- Corner upright of a 19-inch battery rack to IEC 60297. The same piece stands at the right front and, turned by half a turn, at the left rear.
- Datum: middle of the rack, its front face, the floor.
- Clear opening: 225 mm to each side of the middle. Rack width overall: 522 mm.
- Screw line: 232.55 mm from the middle, M6, in units of 44.45 mm with screws at 6.35, 22.225 and 38.1 mm. The first module's unit starts 55 mm up; six modules of four units follow. At the rear, a device rail and cable ties use the same pattern.
- Six module shelves meet its inner side, 258 mm from the middle. A top shelf rests on it at 1,208 mm.
- Load: six modules of up to 50 kg on four uprights, 300 x 9.81 / 4 = 736 N.
- Modules are exchanged from the front with hand tools.
- 800 a year, inside an outdoor cabinet.

An angle gives the two faces that a rack corner needs: a front flange for the modules' screws and a side for the shelves. It is laser cut and folded from 3 mm mild steel, welded to the shelves and then powder coated.

The front flange is 36 mm wide, which spans from the rack's outer corner to the 450 mm opening. The side leg is 50 mm deep, so the shelves have a good length to weld to.

The flange has 78 tapped M6 holes, 26 units of three. The modules take 24 units; one more lies below them and one above. Threads in the upright itself save cage nuts, and a screwdriver frees the modules' screws from the front. In 3 mm they have three turns.

Strength is no issue. Across a hole about 225 mm² remain: 736 N / 225 mm² = 3 MPa. The thickness is there for the threads.

The model, in OpenSCAD:

```openscad
// Right upright.

$fn = 96;

PLATE = 2;
HEAVY = 3;
FLOOR_Z = 290;
U = 44.45;
RACK_OPENING = 450;
RACK_HOLES = 465.1;
U_HOLES = [6.35, 22.225, 38.1];
RACK_W = 522;
UPRIGHT_D = 50;
RACK_Z = 345;
LEVELS = 6;
SHELF_Z = 1500;
eps = 0.01;

function arc(centre, r, from, to, steps = $fn / 4) =
    [for (i = [0 : steps])
        let (a = from + (to - from) * i / steps)
        centre + r * [cos(a), sin(a)]];

// The section of a sheet folded once, with its outer corner at the origin.
module folded(width, depth, t) {
    r = t;
    centre = [-(r + t), r + t];
    polygon(concat(
        [[-width, 0]],
        arc(centre, r + t, -90, 0),
        [[0, depth], [-t, depth]],
        arc(centre, r, 0, -90),
        [[-width, t]]
    ));
}

// Holes along y through a sheet that stands on y = 0, at points in x and z.
module holes(points, d, depth) {
    translate([0, depth + eps, 0])
        rotate([90, 0, 0])
            linear_extrude(height = depth + 2 * eps)
                for (p = points)
                    translate(p) circle(d = d, $fn = 48);
}

// Tapped M6 in the IEC 60297 pattern. Its outer corner is on z, its foot on z = 0.
module right_upright() {
    pattern = [for (k = [-1 : 4 * LEVELS], z = U_HOLES) RACK_Z - FLOOR_Z + k * U + z];
    difference() {
        linear_extrude(height = SHELF_Z - PLATE - FLOOR_Z)
            folded((RACK_W - RACK_OPENING) / 2, UPRIGHT_D, HEAVY);
        holes([for (z = pattern) [(RACK_HOLES - RACK_W) / 2, z]], 6, HEAVY);
    }
}

right_upright();
```
